A tower on a small boat's foredeck holds battery and radio box, about 1.6 kg with its own sheet. This is its right wall, which must let air through and keep hands and weeds out. From the tower's aft foot, y forward and z up, the tower is 235 mm long and 290 mm high. Its front slopes back from z 232 to y 192 at the top. M6 deck points lie 13 mm outside the wall at y 45 and 185. The front and roof join with 4 mm fasteners at y 224, z 25, 115 and 205, and at z 279, y 62 and 162. Two shelves join at y 55 and 165, z 124 and 229, with 20 mm flanges reaching up to z 135 and 240. A removable back cover is held by M4 screws at y 13, z 50 and 260. A jerk of three times gravity puts about 24 N on the wall. Yearly need: 200.

At 24 N the wall needs little strength, so 1.2 mm 5052 is enough. It is laser cut, folded once along the foot, and powder coated.

Ventilation is cut into the sheet itself: 8 mm square holes at 10 mm pitch, with 2 mm webs. This saves a separate mesh and its frame, and costs only laser time. The holes stop short of the edges where front and roof are riveted. Solid bands also remain behind both shelf flanges, so the rivets there have full metal round them.

The foot turns outward by 24 mm, where its two M6 screws can be reached from above with the tower complete. The wall ends 2.4 mm inside the tower's outline, which leaves room for the folds of the neighbouring sheets.

Rivet holes are 4.2 mm. For the back cover there are two 5.4 mm holes for pressed-in M4 nuts, since 1.2 mm sheet is too thin to tap and the cover comes off again.

CAD program (CadQuery, mm):

```python
"""Starboard tower side."""

import cadquery as cq

THIN = 1.2
CLEAR = {3: 3.4, 4: 4.5, 5: 5.5, 6: 6.6}
RIVET_HOLE = 4.2
CLINCH_HOLE = 5.4
FLANGE, RIVET_IN = 20, 11  # a riveted flange, and its holes from the outer face
TOWER_W = 160
TOWER_L = 235
TOWER_H = 290
TOWER_SHOULDER = 232
TOWER_TOP_L = 192
TOWER_FOOT, TOWER_FOOT_X, TOWER_FOOT_Y = 24, TOWER_W / 2 + 13, (45, 185)
TOWER_SCREW_Y, TOWER_SCREW_Z = 13, (50, 260)
TOWER_RIVET_Z, TOWER_RIVET_Y = (25, 115, 205), (62, 162)
VENT_PITCH, VENT, VENT_Y0, VENT_Z0 = 10, 8, 28, 20
TIER_Z = (135, 240)
TIER_Y = 110
TIER_RIVET_DY = 55
SIDES = (-1, 1)  # port, starboard

TOWER_IN = TOWER_W / 2 - THIN
FRONT_RIVETS = [(TOWER_L - RIVET_IN, z) for z in TOWER_RIVET_Z] + [(y, TOWER_H - RIVET_IN) for y in TOWER_RIVET_Y]
TIER_RIVETS = [(TIER_Y + k * TIER_RIVET_DY, z - RIVET_IN) for z in TIER_Z for k in SIDES]

gap = 2 * THIN
corners = [(gap, gap), (TOWER_L - gap, gap), (TOWER_L - gap, TOWER_SHOULDER - 1), (TOWER_TOP_L - 1, TOWER_H - gap), (gap, TOWER_H - gap)]
slope = (TOWER_L - TOWER_TOP_L) / (TOWER_H - TOWER_SHOULDER)
vents = [(y, z) for y in range(VENT_Y0, TOWER_L - FLANGE - VENT // 2, VENT_PITCH) for z in range(VENT_Z0, TOWER_H - FLANGE - VENT // 2, VENT_PITCH)
         if y < TOWER_L - FLANGE - slope * (z - TOWER_SHOULDER) and all(abs(z - tier + FLANGE / 2) > VENT_PITCH for tier in TIER_Z)]

wall = (
    cq.Workplane("YZ", origin=(TOWER_IN, 0, 0))
    .polyline(corners).close()
    .pushPoints(FRONT_RIVETS + TIER_RIVETS).circle(RIVET_HOLE / 2)
    .pushPoints([(TOWER_SCREW_Y, z) for z in TOWER_SCREW_Z]).circle(CLINCH_HOLE / 2)
    .pushPoints(vents).rect(VENT, VENT)
    .extrude(THIN)
)

# foot flange, folded outward with an inner radius of THIN
foot_edge = TOWER_IN + THIN + TOWER_FOOT
foot = (
    cq.Workplane("XZ", origin=(0, gap, 0))
    .moveTo(TOWER_IN, 3 * THIN)
    .lineTo(TOWER_IN, 2 * THIN)
    .tangentArcPoint((2 * THIN, -2 * THIN))
    .lineTo(foot_edge, 0)
    .lineTo(foot_edge, THIN)
    .lineTo(TOWER_IN + 2 * THIN, THIN)
    .tangentArcPoint((-THIN, THIN))
    .lineTo(TOWER_IN + THIN, 3 * THIN)
    .close()
    .extrude(-(TOWER_L - 2 * gap))
)
foot_holes = (
    cq.Workplane("XY")
    .pushPoints([(TOWER_FOOT_X, y) for y in TOWER_FOOT_Y])
    .circle(CLEAR[6] / 2)
    .extrude(THIN)
)

result = wall.union(foot.cut(foot_holes))
```
